One push of air has to shut both fingers of a gripper. This piston turns the push into a sideways spread of two steel rollers on the fingers' tails.

Depths are from the body's top. The cylinder is 20 mm across from 16.5 to 62 mm, hard anodised; a plug ends at 8 mm and serves as the upper stop. A lined bush, 15 mm bore, sits from 62 to 74 mm. The rollers are 7 mm across, with centres about 107 mm down. They stand 4.4 mm off the axis with the jaws open and 10.3 mm with them shut. Below them a fixed 4 mm pin crosses the axis, its centre 121 mm down.

A return spring stands on the floor at 62 mm: 16.2 mm inside, 19 mm outside, 34 mm long when the piston is up, 12.6 mm when solid. A ring magnet, 18 × 8.1 × 4 mm, rides on top for a sensor. Air is 0.49 MPa, 0.8 MPa at most.

A cone pushes both rollers equally and doesn't care how the piston turns. Its half angle is the main choice. At 26 degrees, 5.9 mm of spread takes 12.1 mm of stroke. A slimmer 15 degree cone would press harder, but needs 22 mm and would drive the spring solid. The pin sets the nearer limit: at 26 degrees the blunt tip stops 0.7 mm above it, and a 20 degree cone would already strike it.

With the jaws shut, air gives 154 N and the spring takes back about 24 N. Each roller gets 130 / (2 × tan 26°) = 133 N sideways.

Cone, rod and piston are one piece, 98 mm long, turned in one chucking so that they stay in line. The rod is 14.88 mm and runs in the bush. The 19.7 mm head is 10 mm long, with an O-ring above and an acetal guide ring below, so steel never touches the bore. An 8 mm spigot carries the magnet and meets the upper stop.

Roller and cone touch almost at a point, so I use 42CrMo4 and harden the cone.

CAD program (CadQuery, mm):

```python
"""Wedge piston."""

import math
import cadquery as cq

PISTON_D = 19.7
SEAL_ROOT = 16.7
SEAL_W = 2.65
BAND_ROOT = 17
BAND_GROOVE = 3.15
PLUG_L = 8
WEDGE_TOP = -18
WEDGE_HEAD = -28
WEDGE_D = 15
WEDGE_ANGLE = 26
FINGER_Y = 7.5
FINGER_Z = -133
FINGER_OPEN = 13
ROLLER_AT = (2.8, 26)
ROLLER_D = 7


def turned(profile):
    """A body of revolution about Z through (radius, height) corners."""
    corners = [(0, profile[0][1]), *profile, (0, profile[-1][1])]
    return cq.Workplane("XZ").polyline(corners).close().revolve(360, (0, 0), (0, 1))


def groove(d, start, end):
    return cq.Workplane("XY", origin=(0, 0, start)).circle(d).circle(d / 2).extrude(end - start)


FINGER_PLACE = cq.Location((0, FINGER_Y, FINGER_Z), (1, 0, 0), FINGER_OPEN)
ROLLER_OPEN = (FINGER_PLACE * cq.Location((0, *ROLLER_AT))).toTuple()[0]
WEDGE_SLOPE = math.tan(math.radians(WEDGE_ANGLE))


def wedge_apex(y, z):
    """Where the cone's apex lies when it touches a roller at y, z."""
    return z - (y - ROLLER_D / 2 / math.cos(math.radians(WEDGE_ANGLE))) / WEDGE_SLOPE


APEX = wedge_apex(ROLLER_OPEN[1], ROLLER_OPEN[2])
WEDGE_PISTON = [(0.9, APEX + 0.9 / WEDGE_SLOPE), (WEDGE_D / 2 - 0.06, APEX + (WEDGE_D / 2 - 0.06) / WEDGE_SLOPE), (WEDGE_D / 2 - 0.06, WEDGE_HEAD),
                (PISTON_D / 2 - 0.5, WEDGE_HEAD), (PISTON_D / 2, WEDGE_HEAD + 0.5), (PISTON_D / 2, WEDGE_TOP), (4, WEDGE_TOP), (4, -PLUG_L)]
WEDGE_SEAL, WEDGE_BAND = WEDGE_TOP - 2.7, WEDGE_HEAD + 3

piston = (
    turned(WEDGE_PISTON)
    .cut(groove(SEAL_ROOT, WEDGE_SEAL - SEAL_W / 2, WEDGE_SEAL + SEAL_W / 2))
    .cut(groove(BAND_ROOT, WEDGE_BAND - BAND_GROOVE / 2, WEDGE_BAND + BAND_GROOVE / 2))
)

result = piston
```
